- Frames and protects a touchscreen on the front of a laboratory cabinet's door.
- Datum: a point on the flat, upright door skin; x to the right, y up.
- Screen: body 165 x 104 mm, standing 13 mm off the skin, centred at y = -7.5. The area to be seen and touched is 154 x 93 mm.
- A USB socket faces left, level with the screen's centre. Its mouth is at x = -107, and its middle 7.5 mm off the skin. Its housing runs from there to the screen, 15 mm across in y, and fills the space from the skin to 11.5 mm off it.
- Fixing: 2.9 x 9.5 tapping screws from behind, through the 1 mm skin at (±88, ±100). No screws may show.
- It may stand out 30 mm at most.
- Touched daily, wiped with 70 % ethanol, close to live electronics.
- 2,000 a year.

A curved shell with hidden bosses and a sloping recess is one shot in a mould, and 2,000 a year can carry the tool. ABS of V0 grade suits the electronics behind it.

The shell is 216 x 255 mm, so its left wall meets the USB socket, which gets a notch open towards the skin. The wall is 2.5 mm, and the sides taper 2° to release. The front is crowned to a 650 mm radius and stands out 25 mm at most, thinning towards the top and bottom edges.

Round the screen, the shell hides 5.5 mm of the body's border, and its 1.2 mm lip clears the body by 0.2 mm. From there the recess opens outward, most at the bottom, where fingers and cloth come in.

Four bosses of about 6 mm take the screws. Their cores taper from 2.5 to 2.2 mm and end 2.5 mm below the outer surface, so the front stays closed.

The model, in build123d:

```python
"""Bezel."""

from math import hypot
from build123d import *

FRONT, DOWN = Rot(90, 0, 0), Rot(180, 0, 0)
ON = (Align.CENTER, Align.CENTER, Align.MIN)
PAIR = (-1, 1)
CUT = Mode.SUBTRACT
T = 1
DOOR_Y = -79
BEZEL_W, BEZEL_H, BEZEL_R, BEZEL_Z, BEZEL_WALL = 216, 255, 15, 704.5, 2.5
BEZEL_RISE, CROWN_R, CROWN_Y = 25, 650, -15
SCREEN_W, SCREEN_H, SCREEN_DEEP, SCREEN_Y = 154, 93, 13, -7.5
USB_Z = 7.5  # above the skin
RECESS_LEAN = 0.3, 1, 2.3  # how the screen's recess opens at its sides, top and bottom
BEZEL_AT = Pos(0, DOOR_Y, BEZEL_Z) * FRONT
BEZEL_SCREWS = [BEZEL_AT * Pos(s * 88, k * 100, -T) * DOWN for s in PAIR for k in PAIR]


def bezel_form(wall):
    """The bezel as a solid, smaller by `wall`."""
    lip = SCREEN_DEEP + 1.4
    with BuildPart() as form:
        with BuildSketch():
            RectangleRounded(BEZEL_W - 2 * wall, BEZEL_H - 2 * wall, BEZEL_R - wall)
        extrude(amount=BEZEL_RISE + 1, taper=2)
        with BuildSketch(Plane.YZ):
            with Locations((CROWN_Y, BEZEL_RISE - CROWN_R)):
                Circle(CROWN_R - wall)
        extrude(amount=BEZEL_W, both=True, mode=Mode.INTERSECT)
        fillet(form.faces().sort_by(Axis.Z)[-1].edges(), 4 - wall)
        for z in (lip - 1.2 * bool(wall), BEZEL_RISE + 1):
            side, top, bottom = ((z - lip) * lean + wall * hypot(1, lean) for lean in RECESS_LEAN)
            with BuildSketch(Pos(0, SCREEN_Y + (top - bottom) / 2, z)):
                Rectangle(SCREEN_W + 2 * side, SCREEN_H + top + bottom)
        loft(mode=CUT)
    return form.part


with BuildPart() as bezel:
    add(bezel_form(0))
    add(bezel_form(BEZEL_WALL), mode=CUT)
    with BuildSketch(Pos(0, SCREEN_Y)):
        Rectangle(SCREEN_W, SCREEN_H)
    extrude(amount=BEZEL_RISE, mode=CUT)
    bosses = [(BEZEL_AT.inverse() * p).position for p in BEZEL_SCREWS]
    for x, y, _ in bosses:
        under = BEZEL_RISE - BEZEL_WALL - (y - CROWN_Y) ** 2 / (2 * CROWN_R)
        with Locations((x, y)):
            Cone(2.9, 3.1, under + 1, align=ON)
            Cone(1.25, 1.1, under, align=ON, mode=CUT)
    with BuildSketch(Plane.YZ.offset(-BEZEL_W / 2)):  # USB type A
        Polygon(*[(SCREEN_Y + u, v) for u, v in ((-9, 0), (9, 0), (8.5, USB_Z + 5), (-8.5, USB_Z + 5))], align=None)
    extrude(amount=2 * BEZEL_WALL, mode=CUT)

result = bezel.part
```
